We need one roller for two jobs in a bottle-handling machine. Twelve lead a lifting carriage inside its steel uprights. One more transmits the push of the travel drive. With 30 machines a year that makes 390.

Each roller turns on a sealed 6201 bearing, 12 x 32 x 10 mm, which sits on a stud. On the carriage the stud's axis lies 31 mm from the steel face that the roller runs on, and an eccentric bush moves it by 0.75 mm either way. On the travel drive the roller runs between the two walls of a steel channel, 63 mm apart. The narrowest running face is a strip 25 mm wide.

The highest load is 500 N, on the travel drive. Speed reaches 210 mm/s on the lift. The steel is bare stainless, often wet, beside open bottles, so grease on the running faces is not allowed. The bearing must stay in place even if its fit slackens with the years.

Running dry on wet stainless beside open bottles calls for a plastic tread. Acetal takes up little water, slides without grease and machines cleanly. At 390 a year I turn it from bar and avoid a mould.

The stud's distance on the carriage fixes the diameter at 62 mm, and the eccentric there takes up tolerance and wear. In the travel drive's channel this leaves 1 mm of play, so the roller bears on one wall at a time and can roll. A width of 16 mm stays well inside the 25 mm strip and has room for the 10 mm bearing with a stop on each side.

The seat is bored to 31.9 mm, a press of 0.1 mm on the 32 mm bearing. Acetal creeps, so I don't rely on that press. On one side a lip 2.5 mm thick with a 27 mm bore backs the outer ring. On the other a groove 1.3 mm wide and 33.7 mm in diameter takes a circlip right against the bearing. Between the groove and the end face 2.2 mm of plastic remains.

The rims have 0.5 mm chamfers, so no sharp edge runs on the steel.

The part in build123d (millimetres):

```python
"""Guide roller."""

from build123d import *

LEAD_IN = 0.5
ROLLER_D = 62
ROLLER_W = 16
ROLLER_SEAT_D = 31.9
ROLLER_LIP_D = 27
ROLLER_BEARING = (12, 18.4, 32, 10)  # 6201
ROLLER_LIP, CIRCLIP_D, CIRCLIP_GROOVE = 2.5, 33.7, 1.3  # DIN 472, 32 x 1.2
CIRCLIP_Z = ROLLER_LIP + ROLLER_BEARING[3]
ON_BASE = (Align.CENTER, Align.CENTER, Align.MIN)

with BuildPart() as roller:
    Cylinder(ROLLER_D / 2, ROLLER_W, align=ON_BASE)
    with Locations((0, 0, ROLLER_W)):
        CounterBoreHole(ROLLER_LIP_D / 2, ROLLER_SEAT_D / 2, ROLLER_W - ROLLER_LIP)
    rims = roller.edges().filter_by(GeomType.CIRCLE).group_by(Axis.Z)
    chamfer(rims[0] + rims[-1], LEAD_IN)
    with Locations((0, 0, CIRCLIP_Z)):
        Cylinder(CIRCLIP_D / 2, CIRCLIP_GROOVE, align=ON_BASE, mode=Mode.SUBTRACT)

result = roller.part
```
